This is the white rear cover of a guide robot's head. It closes the space behind the face and sits on the neck.

Datum: neck axis at the underside of the head's floor, z up, y rearward, in mm.

- Face: centre at y = -96, z = 69, leaning back 15 degrees. The face frame ends 17.6 behind it in a rounded trapezium, 264 wide at the face's centre height, from 92 above the centre to 100 below.
- The frame has a lip, 3 long and 1.5 inside its skin, from 55 below the centre upward.
- Neck: four M4 screws at (±50, ±12), and cables in a 24 opening on the axis. A steel bracket lies on the floor inside.
- The robot's shoulder edge, rounded to 5, is at y = -55, z = -15; keep 10 clear.
- A push of 200 N from behind, at z = 88.
- 1,000 a year.

At this size, with a lip joint to match, I injection mould it in PC-ABS, 2.5 mm thick.

The mould draws along the face's axis. The form therefore shrinks toward the back, from 132 to 123 mm half width, which is nearly 3 degrees of draft on average, and about 1.5 over the first 44 mm behind the seam. The level floor lies at 15 degrees to that draw, so it releases too. The screw and cable holes in it do not, and they are drilled afterwards, square to the floor.

Ahead of the neck the underside turns down in an arc of 85 mm radius. It clears the shoulder edge by more than 10 mm and lets the chin hang in front.

The push gives 200 x 88 = 17.6 N m at the floor, or about 370 N a screw over the 24 mm between rows. The steel bracket inside spreads that.

At the seam a rebate 3 mm long leaves 1.3 mm of outer wall over the frame's lip, with 0.2 mm of play. There is a 48 x 3 mm slit high in the back.

CAD program (CadQuery, mm):

```python
"""Head shell, in the face's coordinates: the origin is the face's centre, y runs up the face and z out of it.

HEAD_AT and HEAD_FLOOR give heights above the ground; the neck's datum lies at 1346.
"""

import math
import cadquery as cq

SEAM = 0.6
HEAD_AT, HEAD_TILT, HEAD_TAPER, HEAD_FULLNESS, HEAD_WALL = (0, -96, 1415), 15, 5, 5, 2.5
HEAD_ROWS = [(-18, 132, 92, -100), (-62, 130.8, 90.4, -82), (-106, 129, 87.6, -61), (-150, 126.5, 84, -46), (-194, 123, 79, -35)]
HEAD_FLOOR, HEAD_ARCH_Y, HEAD_ARCH_R, HEAD_EDGE_R = 1346, -28, 85, 4
HEAD_BACK = (84, 4, 32)  # y at the floor, lean, radius to the floor
HEAD_SLIT, HEAD_SLIT_AT = (48, 3), (72, -150)
HEAD_HOLES = (50, 12)
LIP_FROM = -55
REBATE = (1.3, 3)
NECK_BORE = 24
LIGHT = 2
CLEAR = {3: 3.4, 4: 4.5, 5: 5.5, 6: 6.6, 8: 9}  # ISO 273 clearance holes


def sin(angle):
    return math.sin(math.radians(angle))


def cos(angle):
    return math.cos(math.radians(angle))


def tan(angle):
    return math.tan(math.radians(angle))


HEAD = cq.Plane(origin=HEAD_AT, xDir=(1, 0, 0), normal=(0, -cos(HEAD_TILT), sin(HEAD_TILT)))
TO_FACE = cq.Location(HEAD).inverse  # from the ground's coordinates to the face's
YOKE_TOP = HEAD_FLOOR - HEAD_WALL


def head_ring(w, a, top, bottom, inset=0):
    """A section of the head parallel to its face: a rounded trapezium."""
    def spot(angle):
        u, v = (math.copysign(abs(value) ** (2 / HEAD_FULLNESS), value) for value in (sin(angle), -cos(angle)))
        v = (top + bottom) / 2 + ((top - bottom) / 2 - inset) * v
        return cq.Vector((a - inset - v * tan(HEAD_TAPER)) * u, v, w)

    ways = [(sin(angle), cos(angle)) for angle in range(0, 360, 9)]
    angles = [math.degrees(math.atan2(*(math.copysign(abs(value) ** (HEAD_FULLNESS / 2), value) for value in way))) for way in ways]
    spline = cq.Edge.makeSpline([spot(angle) for angle in angles], periodic=True, parameters=list(range(len(angles) + 1)))
    return cq.Wire.assembleEdges([spline])


def head_form(inset=0):
    """The head behind its seam, in the face's coordinates: a loft, trimmed to its back and to the arch over the shoulders."""
    back, floor, radius = HEAD_BACK[0] - inset, HEAD_FLOOR + inset, HEAD_ARCH_R + inset

    def arch(angle):
        return (HEAD_ARCH_Y - radius * sin(angle), floor - radius + radius * cos(angle))

    side_view = (
        cq.Workplane("YZ", origin=(-200, 0, 0))
        .moveTo(back, floor)
        .lineTo(HEAD_ARCH_Y, floor)
        .threePointArc(arch(40), arch(80))
        .lineTo(-200, arch(80)[1])
        .lineTo(-200, HEAD_FLOOR + 200)
        .lineTo(back - 200 * tan(HEAD_BACK[1]), HEAD_FLOOR + 200)
        .close()
        .extrude(400)
        .edges(">Y")
        .fillet(HEAD_BACK[2] - inset)
    )
    rows = [(HEAD_ROWS[0][0] + 1, *HEAD_ROWS[0][1:]), *HEAD_ROWS[1:]] if inset else HEAD_ROWS

    def trimmed(edge):
        box = edge.BoundingBox()
        return edge.geomType() == "BSPLINE" and box.zmax < HEAD_ROWS[0][0] - 0.5 and box.xlen > 0.1

    return (
        cq.Workplane(obj=cq.Solid.makeLoft([head_ring(*row, inset) for row in rows]))
        .intersect(cq.Workplane(obj=side_view.val().moved(TO_FACE)))
        .edges()
        .filter(trimmed)
        .fillet(HEAD_EDGE_R - inset)
    )


def head_slit():
    return cq.Workplane("XY", origin=(0, *HEAD_SLIT_AT)).slot2D(*HEAD_SLIT).extrude(-20)


def seam_band(inset, w0, w1, low):
    """What lies inside the head's seam and above v = low, with a little draft."""
    rings = [head_ring(w, *HEAD_ROWS[0][1:], inset + more) for w, more in ((w0, 0), (w1, 0.1))]
    above = cq.Workplane("XY").box(300, 200, 100, centered=(True, False, True)).translate((0, low, 0))
    return cq.Workplane(obj=cq.Solid.makeLoft(rings)).intersect(above)


def head_moulding():
    seam = HEAD_ROWS[0][0]
    return (
        head_form()
        .cut(head_form(HEAD_WALL))
        .cut(seam_band(REBATE[0], seam + 0.5, seam - REBATE[1], LIP_FROM - SEAM))
        .cut(head_slit())
    )


# the screws' holes and the neck's bore, up through the floor
floor_holes = (
    cq.Workplane(cq.Plane(TO_FACE * cq.Location((0, 0, YOKE_TOP - LIGHT))))
    .rarray(2 * HEAD_HOLES[0], 2 * HEAD_HOLES[1], 2, 2)
    .circle(CLEAR[4] / 2)
    .moveTo(0, 0)
    .circle(NECK_BORE / 2)
    .extrude(10)
)

result = head_moulding().cut(floor_holes)
```
